The rear end of an aircraft's fuselage carries two tail panels and a pusher motor. Measure aft from its front joint and up from the belly line. The joint's section is 76 mm wide, from 45 to 104 mm up; three 2 mm carbon rods cross it at ±33.4 mm (72.9 mm up) and on the centreline (49.7 mm up), and run in to 115 mm; two 2 mm dowels at ±31.9 mm (83.8 mm up) reach 10 mm in. The panels rise at 33.5° from the centreline, 81.7 mm up. Their roots, 149 × 15 mm, lie 46 mm out along that slope, from 65 to 214 mm aft. Each has two 4 mm spars, at 106 and 175 mm, swept 7°, and an 18 mm long servo socket at 151 mm. The motor plate closes the end at 214 mm, with M3 screws at ±25 mm (96 mm up) and ±11 mm (62.5 mm up). Cooling air and motor leads pass it, 77 mm up. Each panel pulls with 9 N and the motor pushes with 21 N. The tail must touch the grass 46 mm up, with about 50 N. Build 60 a year for sunny fields.

I print it in ASA, which stands the sun, upright on the motor end. That end is a flat 2.4 mm bulkhead with 10 mm bosses round the inserts. Its opening joins a 26 mm circle and a 50 × 14 mm slot, so air and motor leads share one way out.

The panels' roots stand well outside the narrow body. Each is reached by a hollow fillet that leaves the panel along its skin and lands flat on the cone. Its inner room closes in a gable, which prints without support. The wall that the panel is glued to is 1.6 mm thick, and a 1.6 mm rib 16 mm further in gives each spar a second hold against the 9 N.

The general skin is 0.8 mm. A 4 mm wide skid meets the grass, and a 16 mm band of skin above it is doubled to 1.6 mm. The sleeves for the carbon rods taper out at their rear ends, so they grow from the skin without support.

CAD program (CadQuery, mm):

```python
"""Tail cone. x runs across from the centreline, y aft, with the front joint at 364 and the motor end at 578, and z up from the belly line."""

import math
import cadquery as cq

SKIN = 0.8  # two beads; all skins and webs
LOADED_WALL = 1.6  # four beads; the bands of skin along the crown and over the skid
GLUE_PLAY = 0.2  # on the diameter of a carbon tube or rod that is glued or pushed into its seat
SLIDE_PLAY = 0.3  # on the diameter of a tube or rod that slides or turns
EDGE = 1.0  # thickness of trailing edges
INSERT_D = 4
INSERT_HOLE = 6
DOWEL_D, DOWEL_LONG, DOWEL_BOSS, LEAD_IN = 2, 20, 6, 0.3  # carbon dowels set the segments on each other before they are glued
POD = [(-356, 44, 100, 23), (-325, 50, 111, 17), (-270, 56, 123, 10), (-200, 59, 129, 3), (-120, 62, 130, 0), (-60, 63, 130, 1),
       (-20, 63, 128, 6), (10, 61, 121, 11), (42, 58, 111, 16), (80, 55, 105, 21), (120, 52, 106, 26), (170, 49, 111, 31),
       (216, 47, 112, 35), (290, 42, 108, 40), (364, 38, 104, 45), (420, 34, 101, 50), (470, 31, 99.5, 54), (520, 29, 99, 56), (578, 28, 98.5, 56)]
CENTRE_Y = -20
CONE_Y = 364
END_Y = 578
FRAME_T = 1.5
SOCKET_W = 3
SEAM_DOWEL_ANGLE = 22
SEAM_DOWEL_INSET = 3.8
SKID, SKID_W = [(522, 56.3), (566, 46), (578, 46), (578, 57), (530, 57)], 4  # y, z of the skid that keeps the folded propeller off the ground
BAND_W = 16
SKID_BAND_Y = 500
STRINGER_D, STRINGER_LONG = 2, 500
STRINGERS = [((58, 66), (26, 75)), ((-58, 66), (-26, 75)), ((0, 19), (0, 59))]  # x, z at the front and at the rear end
SOCKET = (18, 10.2, 5)
PLUG_WAY = (9, 3.8)
TAIL_Z, DIHEDRAL, TAIL_ROOT = 81.7, 33.5, 46
TAIL = [(46, 429, 578, 10), (120, 453, 585, 9.3), (200, 479, 592, 8.5), (245, 497, 595, 8), (269, 511, 590, 8), (283, 527, 583, 7.5), (290.5, 543, 575, 6), (293, 553, 568, 4)]
FILLET_FOOT = [(-180, 92), (-110, 97), (-65, 96), (-30, 76), (0, 46), (30, 21), (70, 6), (110, 4), (180, 4)]
FILLET_Y, FILLET_SUNK = 404, 0.15  # its foremost point; it ends a hair inside the cone's skin
FILLET_GABLE, ROOT_WALL = 3.5, 1.6  # the room inside closes in a gable; the wall that the panel is glued to
RUDDER_X = 52
RUDDER_Y = 553
RUDDER_SWEEP = 4.6
TAIL_SPAR_D, TAIL_SPARS, TAIL_SPAR_X, TAIL_SPAR_SWEEP = 4, [(470, 175), (539, 120)], 18, 7  # y at the root, length
SADDLE_RIB = (26.8, 1.6)
RUDDER_HORN_X = 86
LEAD_AT = (-37.4, -1)
TAIL_SOCKET_X = -43.7
MOTOR_Z = 77
OUTLET_D = 26
OUTLET = (50, 14)
PLATE_SCREWS = [(25, 96), (-25, 96), (11, 62.5), (-11, 62.5)]


def fair(rows, at):
    """The row at that place, on curves that pass through the given rows and never overshoot them."""
    k = min(max(sum(row[0] <= at for row in rows) - 1, 0), len(rows) - 2)
    step = rows[k + 1][0] - rows[k][0]
    t, out = (at - rows[k][0]) / step, []
    for column in range(1, len(rows[0])):
        rates = [(b[column] - a[column]) / (b[0] - a[0]) for a, b in zip(rows, rows[1:])]
        slopes = [rates[0], *(2 * p * q / (p + q) if p * q > 0 else 0 for p, q in zip(rates, rates[1:])), rates[-1]]
        out.append((1 + 2 * t) * (1 - t) ** 2 * rows[k][column] + t * t * (3 - 2 * t) * rows[k + 1][column]
                   + step * t * (1 - t) * ((1 - t) * slopes[k] - t * slopes[k + 1]))
    return out


def steps(start, end, count):
    return [start + (end - start) * k / count for k in range(count + 1)]


def tan(degrees):
    return math.tan(math.radians(degrees))


def block(x=(-1000, 1000), y=(-1000, 1000), z=(-200, 400)):
    (x0, x1), (y0, y1), (z0, z1) = sorted(x), sorted(y), sorted(z)
    return cq.Solid.makeBox(x1 - x0, y1 - y0, z1 - z0, cq.Vector(x0, y0, z0))


def bar(start, end, diameter):
    start, end = cq.Vector(start), cq.Vector(end)
    way = end - start
    return cq.Solid.makeCylinder(diameter / 2, way.Length, start, way)


def hex_bar(start, end, flats, corner):
    """Six-sided, with an edge toward corner."""
    way = end - start
    plane = cq.Plane(start, way.cross(corner).cross(way), way)
    return cq.Workplane(plane).polygon(6, 2 * flats / math.sqrt(3)).extrude(way.Length).val()


def prism(corners, way):
    """A flat outline of points in space, drawn out along way."""
    return cq.Solid.extrudeLinear(cq.Wire.makePolygon(corners, close=True), [], way)


def spindle(centre, profile):
    """A round solid about the line along y through centre, from points (along, radius)."""
    outline = [(radius, along) for along, radius in profile]
    return cq.Workplane("XY", origin=centre.toTuple()).polyline(outline).close().revolve(360, (0, 0, 0), (0, 1, 0)).val()


def lead_in(centre, bore):
    """The chamfers of a bore on both sides of a seam."""
    inner, reach = bore / 2 - 0.1, LEAD_IN + 0.1
    return spindle(centre, [(-reach, 0), (-reach, inner), (0, inner + reach), (reach, inner), (reach, 0)])


def dowel_bore(centre):
    radius, deep = (DOWEL_D + GLUE_PLAY) / 2, DOWEL_LONG / 2 + 0.3
    return spindle(centre, [(-deep, 0), (-deep, radius), (-LEAD_IN, radius), (0, radius + LEAD_IN), (LEAD_IN, radius), (deep, radius), (deep, 0)])


def duct(x, centre, size):
    """An oblong passage along x, about a y, z point."""
    (y, z), (wide, high) = centre, size
    return block(x, (y - wide / 2, y + wide / 2), (z - high / 2, z + high / 2))


def across(points, x):
    """An outline of y, z points, drawn out along x."""
    return cq.Workplane("YZ", origin=(x[0], 0, 0)).polyline(points).close().extrude(x[1] - x[0]).val()


def upright(points, z):
    """An outline of x, y points, drawn out along z."""
    return cq.Workplane("XY", origin=(0, 0, z[0])).polyline(points).close().extrude(z[1] - z[0]).val()


def depth(u, chord, thick, end=EDGE):
    """Half the thickness of a NACA four-digit section at the share u of its chord."""
    full = thick / 100 * chord
    base = 5 * (0.2969 * math.sqrt(u) - 0.126 * u - 0.3516 * u**2 + 0.2843 * u**3 - 0.1036 * u**4)
    return full * base + EDGE / 2 * u + (end - EDGE) / 2 * u * (1 - 2 * base)


SOCKET_SEAT = (SOCKET[1] + 0.3, SOCKET[2] + 0.3)


def rudder_hinge(x):
    return cq.Vector(x, RUDDER_Y + (x - RUDDER_X) * tan(RUDDER_SWEEP), 0)


def tail_spar(y, x):
    return cq.Vector(x, y + (x - TAIL_ROOT) * tan(TAIL_SPAR_SWEEP), 0)


def tail_frame(side):
    return cq.Location(cq.Vector(0, 0, TAIL_Z), cq.Vector(0, 1, 0), -side * DIHEDRAL)


def rudder_drive(side):
    return cq.Location(cq.Vector(side * RUDDER_HORN_X, rudder_hinge(RUDDER_HORN_X).y, 0), cq.Vector(0, 0, 1), side * RUDDER_SWEEP)


def seam_dowel(side, y):
    """A fuselage dowel's middle, and the way from it to the skin."""
    width, crown, belly = fair(POD, y)
    high, angle = (crown - belly) / 2, math.radians(SEAM_DOWEL_ANGLE)
    outward = cq.Vector(side * high * math.cos(angle), 0, width * math.sin(angle)).normalized()
    return cq.Vector(side * width * math.cos(angle), y, belly + high * (1 + math.sin(angle))) - outward * SEAM_DOWEL_INSET, outward


def stringer(ends, y):
    (x0, z0), (x1, z1) = ends
    share = (y - CENTRE_Y) / STRINGER_LONG
    return cq.Vector(x0 + (x1 - x0) * share, y, z0 + (z1 - z0) * share)


def hoop(y, inset=0.0, at=None):
    """The fuselage's section at y, drawn at y or at another place."""
    here, next_to = fair(POD, y), fair(POD, y + 0.1)
    width, crown, belly = (v + way * inset * math.hypot(1, (n - v) / 0.1) for v, n, way in zip(here, next_to, (-1, -1, 1)))
    high = (crown - belly) / 2
    point = lambda a: cq.Vector(width * math.sin(a), y if at is None else at, belly + high * (1 - math.cos(a)))
    handle = lambda a: cq.Vector(width * math.cos(a), 0, high * math.sin(a)) * (4 / 3 * tan(22.5))
    turns = [math.radians(a) for a in range(45, 410, 90)]
    return cq.Wire.assembleEdges([cq.Edge.makeBezier([point(a), point(a) + handle(a), point(b) - handle(b), point(b)]) for a, b in zip(turns, turns[1:])])


def pod(y0, y1, inset=0.0):
    """The fuselage's body; with inset, the room inside it, which runs past both ends."""
    past = 1 if inset else 0
    return cq.Solid.makeLoft([hoop(y, inset) for y in steps(y0 - past, y1 + past, max(round((y1 - y0) / 24), 5))])


def top_frame(y, way, width):
    """A glue frame at the upper end, carried on a corbel some 50 degrees steep."""
    foot = y + way * (FRAME_T + 1.2 * width)
    bore = cq.Solid.makeLoft([hoop(y, width, at=y - 3 * way), hoop(y, width, at=y + way * FRAME_T), hoop(foot, 0.2)], True)
    return cq.Workplane(obj=block(y=(y - 2 * way, foot - 0.1 * way))).cut(bore)


def stringer_side(ends):
    """The way from a stringer to the skin."""
    x = ends[0][0]
    return cq.Vector(math.copysign(1, x), 0, 0) if x else cq.Vector(0, 0, -1)


def channels(y0, y1, tapered=False, wall=SKIN):
    """The stringers' sleeves, each on a web to the skin; a tapered one runs out at its rear end."""
    out = []
    for ends in STRINGERS:
        front, rear, outward = stringer(ends, y0), stringer(ends, y1), stringer_side(ends)
        flat = outward.cross(cq.Vector(0, 1, 0))
        fin = lambda corners, t: prism([p - flat * (t / 2) for p in corners], flat * t)
        sleeve = hex_bar(front, rear, STRINGER_D + SLIDE_PLAY + 2 * wall, outward).fuse(fin([front, rear, rear + outward * 16, front + outward * 16], wall))
        if tapered:
            sleeve = sleeve.intersect(fin([front - outward * 4, stringer(ends, y1 - 26) - outward * 4, rear + outward * 16, front + outward * 16], 8))
        out.append(sleeve)
    return out


def stringer_bores():
    return [hex_bar(stringer(ends, CENTRE_Y - 5), stringer(ends, CENTRE_Y + STRINGER_LONG + 1), STRINGER_D + SLIDE_PLAY, stringer_side(ends)) for ends in STRINGERS]


def seam_bosses(*seams):
    """What takes the dowels on both sides of a seam; each boss runs out into the skin."""
    out, half, reach = [], DOWEL_BOSS / 2, DOWEL_LONG / 2 + 1.5
    for centre, outward in (seam_dowel(side, y) for y in seams for side in (1, -1)):
        flank = outward.cross(cq.Vector(0, 1, 0))
        corners = [centre + outward * r + cq.Vector(0, y, 0) - flank * half for r, y in ((-half, -reach), (-half, reach), (7, reach + 12), (7, -reach - 12))]
        out.append(prism(corners, flank * DOWEL_BOSS))
    return out


def seam_bores(*seams):
    """The dowels' holes, and the stringers' lead-ins, which are also the wells for their glue."""
    dowels = [dowel_bore(seam_dowel(side, y)[0]) for y in seams for side in (1, -1)]
    return dowels + [lead_in(stringer(ends, y), STRINGER_D + 2 * SLIDE_PLAY) for y in seams for ends in STRINGERS]


def in_tail(side, point):
    return cq.Vector((tail_frame(side) * cq.Location(cq.Vector(side * point.x, point.y, point.z))).toTuple()[0])


def fillet_line(turn, inset):
    """Start, corner and foot of one line of a root fillet: it leaves the panel along its skin, and lands flat on the cone."""
    def on_panel(x, angle):
        lead, trail, thick = fair(TAIL, x)
        u = (1 - math.cos(math.radians(angle))) / 2
        return cq.Vector(x, lead + u * (END_Y + 0.3 - lead), math.copysign(depth(u, trail - lead, thick), angle))

    def on_cone(y, angle):
        width, crown, belly = fair(POD, y)
        return cq.Vector(width * math.sin(math.radians(angle)), y, (crown + belly + (crown - belly) * math.cos(math.radians(angle))) / 2)

    start, inward = on_panel(TAIL_ROOT, turn), on_panel(TAIL_ROOT, turn) - on_panel(TAIL_ROOT + 1, turn)
    if inset:
        along = on_panel(TAIL_ROOT, turn) - on_panel(TAIL_ROOT, turn * 0.999)
        start = start - cq.Vector(1, 0, 0).cross(along).normalized() * math.copysign(inset, turn)
        start = cq.Vector(start.x, start.y, math.copysign(max(start.z * math.copysign(1, turn), 0.1), turn))
    y, (angle,) = FILLET_Y + (1 - math.cos(math.radians(turn))) / 2 * (END_Y + 0.3 - FILLET_Y), fair(FILLET_FOOT, turn)
    foot = on_cone(y, angle)
    normal = (on_cone(y, angle + 0.1) - foot).cross(on_cone(y + 0.1, angle) - foot).normalized()
    foot = foot - normal * (FILLET_SUNK + 1.3 * inset)
    start, inward = in_tail(1, start), in_tail(1, start + inward) - in_tail(1, start)
    return start, start + inward * ((foot - start).dot(normal) / inward.dot(normal)), foot


def loft_sides(sections, ruled=False):
    """The faces between the sections, each with four edges, without the end caps."""
    return [face for face in cq.Solid.makeLoft(sections, ruled).Faces() if len(face.Edges()) == 4]


def root_fillets(inset=0.0):
    """From each panel's root to the cone. With inset: the rooms inside, whose noses are gables."""
    def outline(points):
        spline = lambda run: cq.Edge.makeSpline(run, parameters=list(range(len(run))))
        line = cq.Edge.makeLine
        if not inset:
            return cq.Wire.assembleEdges([spline(points), line(points[-1], points[0])])
        lower, upper = points[:len(points) // 2], points[len(points) // 2:]
        ridge = (lower[-1] + upper[0]) * 0.5
        ridge = ridge + (ridge * 2 - lower[-2] - upper[1]).normalized() * FILLET_GABLE
        return cq.Wire.assembleEdges([spline(lower), line(lower[-1], ridge), line(ridge, upper[0]), spline(upper), line(upper[-1], lower[0])])

    turns = steps(-168, -24, 12) + steps(24, 168, 12) if inset else steps(-180, 180, 32)
    lines = [fillet_line(turn, inset) for turn in turns]
    sections = [outline([a * (1 - t) ** 2 + b * (2 * t * (1 - t)) + c * t**2 for a, b, c in lines]) for t in steps(0, 1, 6)]
    core = outline([cq.Vector(1, foot.y, TAIL_Z + 4 * math.sin(math.radians(turn / 2))) for turn, (*_, foot) in zip(turns, lines)])
    left = cq.Solid.makeSolid(cq.Shell.makeShell([
        cq.Face.makeFromWires(sections[0]),
        *loft_sides(sections),
        *loft_sides([sections[-1], core], ruled=True),
        cq.Face.makeFromWires(core),
    ]))
    return [left, left.mirror("YZ")]


def outlet(deep):
    """The way out for the air, and the way in for the motor's plug and leads."""
    end = cq.Workplane("XZ", origin=(0, END_Y, MOTOR_Z))
    slot = end.rect(*OUTLET).extrude(deep).edges("|Y").fillet(2)
    return slot.union(cq.Workplane("XZ", origin=(0, END_Y, MOTOR_Z)).circle(OUTLET_D / 2).extrude(deep))


def group(shapes):
    return cq.Workplane("XY").add(list(shapes))


left_room, right_room = root_fillets(SKIN + 0.05)
hollow = cq.Workplane(obj=left_room).union(right_room)
hollow = hollow.cut(block(y=(END_Y - INSERT_HOLE - 2, END_Y + 5)))
for side in (1, -1):
    hollow = hollow.cut(block((side * (TAIL_ROOT - ROOT_WALL), side * 60), z=(-15, 15)).moved(tail_frame(side)))

room = (
    cq.Workplane(obj=pod(CONE_Y, END_Y, SKIN))
    .union(hollow)
    .cut(block(y=(END_Y - 2.4, END_Y + 5)))
    .cut(top_frame(CONE_Y, 1, SOCKET_W))
)
for y, z in ((CONE_Y, (MOTOR_Z, 120)), (SKID_BAND_Y, (0, MOTOR_Z))):
    band = cq.Workplane(obj=block((-BAND_W / 2, BAND_W / 2), (y, END_Y), z)).cut(pod(CONE_Y, END_Y, LOADED_WALL))
    room = room.cut(band)
room = room.cut(group(channels(CONE_Y - 2, CENTRE_Y + STRINGER_LONG + 26, tapered=True)))
for side in (1, -1):
    room = room.cut(block((side * SADDLE_RIB[0], side * sum(SADDLE_RIB)), (455, END_Y), (-30, 20)).moved(tail_frame(side)))
    pad = [(side * (TAIL_SOCKET_X - SOCKET[0] + x), LEAD_AT[0] + y) for x, y in ((0.2, -10), (-1.8, -7), (-1.8, 7), (0.2, 10))]  # under the servo's socket
    room = room.cut(group([upright(pad, (LEAD_AT[1] - 4, LEAD_AT[1] + 4)).moved(tail_frame(side) * rudder_drive(side))]))
room = room.cut(group(bar((x, END_Y - INSERT_HOLE - 1.5, z), (x, END_Y, z), 10) for x, z in PLATE_SCREWS))
room = room.cut(group(seam_bosses(CONE_Y)))

cone = (
    cq.Workplane(obj=pod(CONE_Y, END_Y))
    .union(group(root.intersect(block(y=(CONE_Y, END_Y))) for root in root_fillets()))
    .union(group([across(SKID, (-SKID_W / 2, SKID_W / 2))]))
    .cut(room)
    .cut(outlet(INSERT_HOLE + 2))
    .cut(group(bar((x, END_Y - INSERT_HOLE, z), (x, END_Y, z), INSERT_D) for x, z in PLATE_SCREWS))
    .cut(group(stringer_bores()))
    .cut(group(seam_bores(CONE_Y)))
)
for side in (1, -1):
    for y, _ in TAIL_SPARS:
        cone = cone.cut(bar(in_tail(side, tail_spar(y, TAIL_SPAR_X)), in_tail(side, tail_spar(y, TAIL_ROOT + 2)), TAIL_SPAR_D + GLUE_PLAY))
    for depth_in, size in ((SOCKET[0] + 6, PLUG_WAY), (SOCKET[0], SOCKET_SEAT)):  # the servo's socket stands on the saddle's rib
        way_in = duct((side * (TAIL_SOCKET_X - depth_in), side * (TAIL_SOCKET_X + 3)), LEAD_AT, size)
        cone = cone.cut(way_in.moved(tail_frame(side) * rudder_drive(side)))

result = cone
```
